This body encloses the circle of 79.8 mm that a blade sweeps on a duct's floor, leads dusty air from an 8 mm riser turning at radius 17.6 mm into a bag of 46 × 21 × 28 mm with its neck, and returns it from a blower to the cup. Seen from the blade's axis, it slides on four 6 mm rods 25 mm ahead and behind and 42 mm to each side, the left pair guiding in 8 mm bushes under a bridge 61 mm above the floor; the head's drive bolts on top with two M3 screws 28 mm out, and the blower (40 × 40 × 20 mm, inlet 22 mm) stands 63 mm behind. A carriage on the left pair, its underside 49 mm above the floor when raised, lowers the body by up to 15 mm to the hull's floor and lets it float by 5 mm. The bag's neck sits on a connector, whose plate, 25 mm wide and 2 mm thick, slides up into two rails. Springs press the body down with 11 N, a rubber lip stretches round its rim, bag and lid come out below without tools, and 200 are built a year.

Ducts, rails and undercuts in one airtight piece would need a mould with many slides. For 200 a year I print the body in resin, cup upward, so that rim and ducts stay free of supports.

The cup's bore is 80.6 mm, 0.4 mm clear of the blade. Above its ceiling runs a ring-shaped manifold between 26 and 48 mm diameter, so the riser is open to it at every angle. One straight duct of 11 × 8 mm leads on to the bag, where a brush can follow. Two bars over the blower's inlet keep the bag off it. They begin 0.8 mm ahead of its front edge, so that both ends are held: a finger or brush that pushes with 10 N, up or sideways, bends a bar with 37 MPa at most. If they ended 1.2 mm short of that edge, they would stand free for 19 mm: the same push up at a tip would bend it with 79 MPa, near what printed resin bears, and sideways with about 230 MPa, which snaps it.

On the left, two ears at each rod give a guide 28 mm long. On the right, 8.8 mm holes let the bushes float, so the rods can't bind. The cup's wall is 2.7 mm thick, and the solid above its ceiling is hollowed down to 2 mm. Holes for bonded brass inserts take the screws, and magnet pockets hold the lid.

The part in CadQuery (millimetres):

```python
"""Sampler body, drawn raised; at work it stands 12.5 lower. The origin is where the blade's axis meets the duct's floor, -x is ahead and -y is left."""

import cadquery as cq

LEAD_IN = 0.3
GASKET_ROOM = 1
INSERT_D = 4
INSERT_HOLE = 5.5
SCREW_PITCH, ROD_Y = 50, 42
CUP_BORE, CUP_D, CUP_RIM_D, CUP_BARB_D, CUP_BARB_H, CUP_WALL = 80.6, 86, 83, 84, 0.9, 2
CUP_RIM_Z, CUP_SHOULDER_Z, CUP_CEILING, CUP_ROOF = 14.2, 16, 23.6, 34.5
BOX_X, BOX_HALF, BOX_R, BOX_TOP = (41, 85), 36, 5, 41
MANIFOLD_D, MANIFOLD_ROOF, MANIFOLD_BOSS_D, MANIFOLD_BOSS_Z = 48, 33, 26, 28.7
SEAL_BEAD_D = 57
SEAL_BEAD_R = 0.7
DUCT_W, DUCT_H, DUCT_R, DUCT_Z = 11, 8, 3, 29
RETURN_X, RETURN_Y, RETURN_Z, RETURN_OPENS_X = (52, 74), (26, 34), (20.5, 33), 15
CHAMBER_X, CHAMBER_HALF, CHAMBER_R, CHAMBER_ROOF = (48, 81), 24.5, 3, 38.5
GRILLE_X, GRILLE_Y, GRILLE_W, GRILLE_DROP = 52, 4, 1.2, 1  # two bars, held at both ends, keep the bag off the blower's inlet
CONNECTOR_HALF, CONNECTOR_T, CONNECTOR_EAR, CONNECTOR_EAR_Z, CONNECTOR_PLAY = 10, 2, 2.5, 26, 0.3
CONNECTOR_SEAL_ROOM = 1.4
CONNECTOR_RAIL_T = 1.8
CONNECTOR_LEAD_IN = (0.8, 4)
CONNECTOR_X = CHAMBER_X[0] + CONNECTOR_SEAL_ROOM + CONNECTOR_T
BLOWER_AT = (63, 0)
BLOWER_INLET_D = 22
COLLAR_D = 5.6
HOOD_SCREWS = [(x, y) for x in (45.5, 80.5) for y in (-31.5, 31.5)]
LID_X, LID_T, LID_SEAL_W, LID_PEG_D = sum(CHAMBER_X) / 2, 1, 2, 3  # the lid is the same either way round and either side up
LID_NOTCH_W = 8
LID_NAIL_Y = (28, 34.5)
LID_NAIL_DEPTH = 3
LID_MAGNETS, LID_PEGS = ([(s * x, y) for s in (-1, 1) for y in (-31, 31)] for x in (14, 7.5))
MAGNET_T = 3
MAGNET_HOLE = 6.2
HOUSING_TURN = -30  # the head motor points ahead and to the right
HOUSING_Z = CUP_ROOF + GASKET_ROOM
HOUSING_EARS = [(-8, -27), (-8, 27)]
HOUSING_EAR_R = 4.5
HOUSING_PEG_D = 5.7
HOUSING_PEG_H = 2
HOUSING_PAD_D = 8
GEARBOX, GEARBOX_END, GEARBOX_R = (46, 32, 25), 14.5, 3  # worm gear motor 46 x 32
GEARBOX_SCREWS = [(x, y) for x in (-25, 8) for y in (-9, 9)]
SPINDLE_HOLE_D = 13
LIFT_FLOAT = 5
EAR_R, EAR_T, EAR_Z, EAR_FOOT = 6.5, 5, (33, 56), (4, 2, 2)  # the feet meet the hull's floor beside the wiper
BUSH_D = 8
BUSH_PLAY = 0.1
BALANCE_ROOT_Y, BALANCE_HOLE = 30, 8.8  # the right ears: their bushes float, and only seat the springs
TOWER_Y, TOWER_T, STOP_X, STOP_W = -36, 7, 13, 5
CARRIAGE_Z = 49


def level(z):
    """A horizontal workplane at that height."""
    return cq.Workplane("XY", origin=(0, 0, z))


def panel(u0, u1, v0, v1, radius=0, plane="XY", offset=0):
    """A rectangle between its edges."""
    sketch = cq.Sketch().rect(u1 - u0, v1 - v0)
    if radius:
        sketch = sketch.vertices().fillet(radius)
    return cq.Workplane(plane).workplane(offset=offset).center((u0 + u1) / 2, (v0 + v1) / 2).placeSketch(sketch)


def turned(corners):
    """A turned piece: corners are (radius, z)."""
    return cq.Workplane("XZ").polyline(corners).close().revolve(360, (0, 0, 0), (0, 1, 0))


def seat(d, depth):
    """A fitting bore with its lead-in."""
    return turned([(0, -depth), (d / 2, -depth), (d / 2, -LEAD_IN), (d / 2 + LEAD_IN, 0), (0, 0)])


def sampler_block(z, height, grow=0):
    block = panel(0, BOX_X[1] + grow, -BOX_HALF - grow, BOX_HALF + grow, BOX_R + grow, offset=z).extrude(height)
    return level(z).circle(CUP_D / 2 + grow).extrude(height).union(block)


def chamber_plan(grow=0):
    return panel(CHAMBER_X[0] - grow, CHAMBER_X[1] + grow, -CHAMBER_HALF - grow, CHAMBER_HALF + grow, CHAMBER_R + grow)


def housing_foot(z, height):
    side, (x, y), r = GEARBOX[1] / 2, HOUSING_EARS[1], HOUSING_EAR_R
    gearbox = panel(GEARBOX_END - GEARBOX[0], GEARBOX_END, -side, side, GEARBOX_R, offset=z).extrude(height)
    ears = panel(x - r - 0.5, x + r + 0.5, -y - r, y + r, r, offset=z).extrude(height)
    inner_corners = cq.selectors.BoxSelector((x - r - 1, -side - 1, z), (x + r + 1, side + 1, z + height))
    return gearbox.union(ears).edges("|Z").edges(inner_corners).fillet(4.4)


def trough():
    """What is left hollow over the cup's ceiling, between ducts, tower, ears and the housing's seat."""
    z, height = CUP_CEILING + CUP_WALL, CUP_ROOF
    return (
        sampler_block(z, height, -CUP_WALL)
        .cut(level(z).circle(MANIFOLD_D / 2 + CUP_WALL).extrude(height))
        .cut(housing_foot(z, height).rotate((0, 0, 0), (0, 0, 1), HOUSING_TURN))
        .cut(panel(*BOX_X, -BOX_HALF, BOX_HALF, offset=z).extrude(height))
        .cut(panel(0, BOX_X[0], -DUCT_W / 2 - CUP_WALL, CUP_D / 2, offset=z).extrude(height))
        .cut(panel(-CUP_D / 2, CUP_D / 2, -CUP_D / 2, TOWER_Y + TOWER_T, offset=z).extrude(height))
        .cut(panel(-CUP_D / 2, CUP_D / 2, BALANCE_ROOT_Y, CUP_D / 2, offset=z).extrude(height))
    )


def ear(x, y, root_y, z):
    """An ear round a rod, reaching back to its root."""
    root = panel(x - EAR_R, x + EAR_R, min(y, root_y), max(y, root_y), offset=z).extrude(EAR_T)
    return level(z).center(x, y).circle(EAR_R).extrude(EAR_T).union(root)


rod, (ear_z, top_ear_z), (run, rise) = SCREW_PITCH / 2, EAR_Z, CONNECTOR_LEAD_IN
rail_in, rail_out = CONNECTOR_HALF + CONNECTOR_PLAY, CONNECTOR_HALF + CONNECTOR_EAR + CONNECTOR_PLAY

body = sampler_block(CUP_SHOULDER_Z, CUP_ROOF - CUP_SHOULDER_Z).cut(trough())
body = body.union(panel(*BOX_X, -BOX_HALF, BOX_HALF, BOX_R, offset=CUP_ROOF).extrude(BOX_TOP - CUP_ROOF))
body = body.union(turned([
    (0, CUP_RIM_Z), (CUP_RIM_D / 2, CUP_RIM_Z), (CUP_BARB_D / 2, CUP_RIM_Z + CUP_BARB_H),
    (CUP_RIM_D / 2, CUP_RIM_Z + CUP_BARB_H), (CUP_RIM_D / 2, CUP_SHOULDER_Z), (0, CUP_SHOULDER_Z),
]))

# the tower with four ears for the lift's rods, two feet, and two posts that the carriage stops on
body = body.union(panel(-rod - EAR_R, rod + EAR_R, TOWER_Y, TOWER_Y + TOWER_T, offset=ear_z).extrude(top_ear_z + EAR_T - ear_z))
bush_seat = seat(BUSH_D + BUSH_PLAY, EAR_T)
for x in (-rod, rod):
    for z in EAR_Z:
        body = body.union(ear(x, -ROD_Y, TOWER_Y, z))
    body = body.cut(bush_seat.translate((x, -ROD_Y, ear_z + EAR_T)))
    body = body.cut(bush_seat.rotate((0, 0, 0), (1, 0, 0), 180).translate((x, -ROD_Y, top_ear_z)))
    foot_y = -ROD_Y - BUSH_D / 2 - BUSH_PLAY
    body = body.union(panel(x - EAR_FOOT[0] / 2, x + EAR_FOOT[0] / 2, foot_y - EAR_FOOT[1], foot_y, offset=ear_z).extrude(-EAR_FOOT[2]))
for x in (-STOP_X, STOP_X):
    body = body.union(panel(x - STOP_W / 2, x + STOP_W / 2, TOWER_Y - STOP_W, TOWER_Y, offset=ear_z).extrude(CARRIAGE_Z - LIFT_FLOAT - ear_z))

# two ears for the springs on the right rods
for x in (-rod, rod):
    spring_hole = level(ear_z).center(x, ROD_Y).circle(BALANCE_HOLE / 2).extrude(EAR_T)
    body = body.union(ear(x, ROD_Y, BALANCE_ROOT_Y, ear_z).cut(spring_hole))

# cup, manifold, duct, bag chamber, blower's inlet and return
cup = (
    cq.Workplane("XZ")
    .lineTo(CUP_BORE / 2, 0)
    .lineTo(CUP_BORE / 2, CUP_CEILING)
    .lineTo(MANIFOLD_D / 2, CUP_CEILING)
    .lineTo(MANIFOLD_D / 2, MANIFOLD_ROOF - DUCT_R)
    .tangentArcPoint((MANIFOLD_D / 2 - DUCT_R, MANIFOLD_ROOF), relative=False)
    .lineTo(MANIFOLD_BOSS_D / 2 + DUCT_R, MANIFOLD_ROOF)
    .tangentArcPoint((MANIFOLD_BOSS_D / 2, MANIFOLD_ROOF - DUCT_R), relative=False)
    .lineTo(MANIFOLD_BOSS_D / 2, MANIFOLD_BOSS_Z)
    .lineTo(0, MANIFOLD_BOSS_Z)
    .close()
    .revolve(360, (0, 0, 0), (0, 1, 0))
)
body = body.cut(cup)
body = body.union(cq.Workplane("XZ").moveTo(SEAL_BEAD_D / 2, CUP_CEILING).circle(SEAL_BEAD_R).revolve(360, (0, 0, 0), (0, 1, 0)))
body = body.cut(
    panel(-DUCT_W / 2, DUCT_W / 2, DUCT_Z - DUCT_H / 2, DUCT_Z + DUCT_H / 2, DUCT_R, "YZ", CHAMBER_X[0])
    .extrude((MANIFOLD_D + MANIFOLD_BOSS_D) / 4 - CHAMBER_X[0])
)
body = body.cut(chamber_plan().extrude(CHAMBER_ROOF))
body = body.cut(level(BOX_TOP).center(*BLOWER_AT).circle(BLOWER_INLET_D / 2).extrude(CHAMBER_ROOF - BOX_TOP))
body = body.cut(panel(*RETURN_Y, *RETURN_Z, DUCT_R, "YZ", RETURN_OPENS_X).extrude(RETURN_X[0] + DUCT_R - RETURN_OPENS_X))
return_mouth = panel(*RETURN_X, *RETURN_Y, DUCT_R, offset=RETURN_Z[0]).extrude(BOX_TOP)
body = body.cut(return_mouth)
body = body.cut(return_mouth.mirror("XZ"))  # to save weight; the gasket closes it

for s in (-1, 1):
    body = body.union(panel(GRILLE_X, CHAMBER_X[1], CHAMBER_ROOF - GRILLE_DROP, BOX_TOP, plane="XZ", offset=-s * GRILLE_Y).extrude(GRILLE_W / 2, both=True))
    # the connector's rail: a wall, and a lip with a lead-in
    wall = panel(CHAMBER_X[0], CONNECTOR_X + CONNECTOR_RAIL_T, CONNECTOR_EAR_Z, CHAMBER_ROOF, plane="XZ", offset=-s * rail_out).extrude(-s * CONNECTOR_RAIL_T)
    lip = (
        cq.Workplane("XZ", origin=(0, s * rail_in, 0))
        .polyline([
            (CONNECTOR_X, CHAMBER_ROOF), (CONNECTOR_X, CONNECTOR_EAR_Z + rise), (CONNECTOR_X + run, CONNECTOR_EAR_Z),
            (CONNECTOR_X + CONNECTOR_RAIL_T, CONNECTOR_EAR_Z), (CONNECTOR_X + CONNECTOR_RAIL_T, CHAMBER_ROOF),
        ])
        .close()
        .extrude(-s * (rail_out - rail_in))
    )
    body = body.union(wall).union(lip)
    body = body.cut(panel(LID_X - LID_NOTCH_W / 2, LID_X + LID_NOTCH_W / 2, *sorted(s * y for y in LID_NAIL_Y), 2).extrude(CUP_SHOULDER_Z + LID_NAIL_DEPTH))

# seats of the lid and the blower's cover
body = body.cut(chamber_plan(LID_SEAL_W + 0.2).extrude(CUP_SHOULDER_Z + GASKET_ROOM))
body = body.cut(level(CUP_SHOULDER_Z).center(LID_X, 0).pushPoints(LID_MAGNETS).circle(MAGNET_HOLE / 2).extrude(MAGNET_T))
lid_peg = turned([(0, 0), (LID_PEG_D / 2, 0), (LID_PEG_D / 2, LEAD_IN - LID_T), (LID_PEG_D / 2 - LEAD_IN, -LID_T), (0, -LID_T)])
for x, y in LID_PEGS:
    body = body.union(lid_peg.translate((LID_X + x, y, CUP_SHOULDER_Z)))
hood_z = BOX_TOP + GASKET_ROOM
body = body.union(level(hood_z).pushPoints(HOOD_SCREWS).circle(COLLAR_D / 2).extrude(-GASKET_ROOM))
body = body.cut(level(hood_z).pushPoints(HOOD_SCREWS).circle((INSERT_D + 0.1) / 2).extrude(-INSERT_HOLE))

# seat of the spindle housing
housing = level(HOUSING_Z).transformed(rotate=(0, 0, HOUSING_TURN))
body = body.cut(housing.circle(SPINDLE_HOLE_D / 2).extrude(MANIFOLD_BOSS_Z - HOUSING_Z))
body = body.union(housing.pushPoints(HOUSING_EARS).circle(COLLAR_D / 2).extrude(-GASKET_ROOM))
body = body.cut(housing.pushPoints(HOUSING_EARS).circle((INSERT_D + 0.1) / 2).extrude(-INSERT_HOLE))
body = body.union(housing.pushPoints(GEARBOX_SCREWS[:2]).circle(HOUSING_PAD_D / 2).extrude(-GASKET_ROOM))
body = body.union(housing.pushPoints(GEARBOX_SCREWS[:2]).circle(HOUSING_PEG_D / 2).extrude(HOUSING_PEG_H))

result = body
```
